An amphibious crawler floats too low at the front without buoyancy ahead of its electronics box. Design that float: at least 2 litres.

Datum: front face of an upright bracket, middle of the machine, heights from the ground.

- The bracket is flat over 250 mm width, from 32 to 66 mm high.
- Tracks leave 346 mm between them. Their front wheels' axles lie about 2 mm ahead of the face and 44.5 mm up; the pads run at 44.5 mm radius.
- Nothing may touch a 30° ramp before the pads do.
- Two cable glands, 87 mm either side of the middle and 131 mm up, end 17.5 mm ahead of the face. Their lowest point is 122 mm up.
- From each gland a 3 mm cable must get down and back to a lamp under the box, protected from knocks.
- Constant wetting and scraping. 20 a year.

Closed-cell foam keeps its lift when it is scraped or cut, which a hollow shell wouldn't. The block is 85 mm long and 91 mm high, 308 mm wide below and 286 mm above a step. That gives 2.1 litres. It leaves 19 mm to each track, and its top at 119 mm passes under the glands.

A square lower corner would touch a ramp of about 20°. The front is therefore bevelled from 52 mm high down to the 28 mm underside, and the float clears about 37°.

Each cable drops through an 8 mm hole, 27 mm ahead of the back face, into a slot 16 mm wide and 34 mm deep that opens to the rear. It runs inside the foam and comes out toward the lamp.

The flat back is bonded to the bracket, so bumps press the joint together. The blank is cut as a bevelled length, then routed. The top's front and side edges are rounded 2 mm, shallow grooves cross the top and front, and a polyurethane paint skin resists scuffing.

The model, in build123d:

```python
"""Nose float. The bracket's front face is at x = -4, and forward is -x; y = 0 is the machine's middle, and z = 0 the ground."""

from math import acos, sin, tan
from build123d import *

X, Y, Z = Vector(1, 0, 0), Vector(0, 1, 0), Vector(0, 0, 1)
ON_BASE = (Align.CENTER, Align.CENTER, Align.MIN)
CUT = Mode.SUBTRACT
RAIL_X = (-4, 400)
NOSE_FLOAT = [(RAIL_X[0], 119), (-89, 119), (-89, 52), (-52, 28), (RAIL_X[0], 28)]
NOSE_FLOAT_W, NOSE_STEP_W, NOSE_STEP_Z = 308, 286, 78
LEAD_WAY_W, LEAD_WAY_DEPTH, LEAD_WAY_Z, LEAD_WAY_X = 16, 34, (78, 110), -31
SEAM_DEPTH = 0.8
NOSE_SEAMS = range(-120, 121, 48)
NOSE_EDGE = 2
NOSE_GLAND_Y = 87
LEAD_HOLE = 8


def block(x, y, z, mode=Mode.ADD):
    """A box between two limits along each axis."""
    with Locations((sum(x) / 2, sum(y) / 2, sum(z) / 2)):
        Box(abs(x[1] - x[0]), abs(y[1] - y[0]), abs(z[1] - z[0]), mode=mode)


def rod(d, start, way, length, mode=Mode.ADD):
    with Locations(Plane(start, z_dir=way)):
        Cylinder(d / 2, length, align=ON_BASE, mode=mode)


def hole(d, start, way, depth):
    rod(d, start, way, depth, CUT)


def corner(before, point, after):
    """A corner (x, y, radius) as the start, middle and end of its arc."""
    tip = Vector(*point[:2])
    if len(point) < 3:
        return [tip]
    a, b = (Vector(*before[:2]) - tip).normalized(), (Vector(*after[:2]) - tip).normalized()
    half = acos(a.dot(b)) / 2
    return [tip + a * point[2] / tan(half), tip + (a + b).normalized() * point[2] * (1 / sin(half) - 1), tip + b * point[2] / tan(half)]


def outline(points, plane=Plane.XY):
    """A face inside a closed outline; a third number rounds that corner."""
    corners = [corner(points[k - 1], p, points[(k + 1) % len(points)]) for k, p in enumerate(points)]
    with BuildLine(mode=Mode.PRIVATE) as line:
        for last, this in zip(corners[-1:] + corners, corners):
            Line(last[-1], this[0])
            if len(this) > 1:
                ThreePointArc(*this)
    face = Face(line.wire())
    return plane * (face if face.normal_at().Z > 0 else -face)


def seam(start, way, length, up):
    """A 90 degree groove along way, in a face that looks up."""
    extrude(outline([(-SEAM_DEPTH, 0), (0, -SEAM_DEPTH), (SEAM_DEPTH, 0)], Plane(start, x_dir=up.cross(way), z_dir=way)), length, mode=CUT)


(back, top), (front, _) = NOSE_FLOAT[:2]
with BuildPart() as part:
    extrude(outline(NOSE_FLOAT, Plane.XZ), NOSE_FLOAT_W / 2, both=True)
    for s in (-1, 1):
        block((front, back), (s * NOSE_STEP_W / 2, s * NOSE_FLOAT_W / 2), (NOSE_STEP_Z, top), CUT)
        with BuildSketch(Plane.YZ.offset(back)):
            with Locations((s * NOSE_GLAND_Y, sum(LEAD_WAY_Z) / 2)):
                SlotOverall(LEAD_WAY_Z[1] - LEAD_WAY_Z[0], LEAD_WAY_W, rotation=90)
        extrude(amount=-LEAD_WAY_DEPTH, mode=CUT)
        hole(LEAD_HOLE, (LEAD_WAY_X, s * NOSE_GLAND_Y, top), -Z, top - sum(LEAD_WAY_Z) / 2)
    fillet(part.faces().sort_by(Axis.Z)[-1].outer_wire().edges().sort_by(Axis.X)[:-1], NOSE_EDGE)
    for y in NOSE_SEAMS:
        seam((front, y, top), X, back - front, Z)
    seam((front, -NOSE_FLOAT_W / 2, NOSE_STEP_Z), Y, NOSE_FLOAT_W, -X)

result = part.part
```
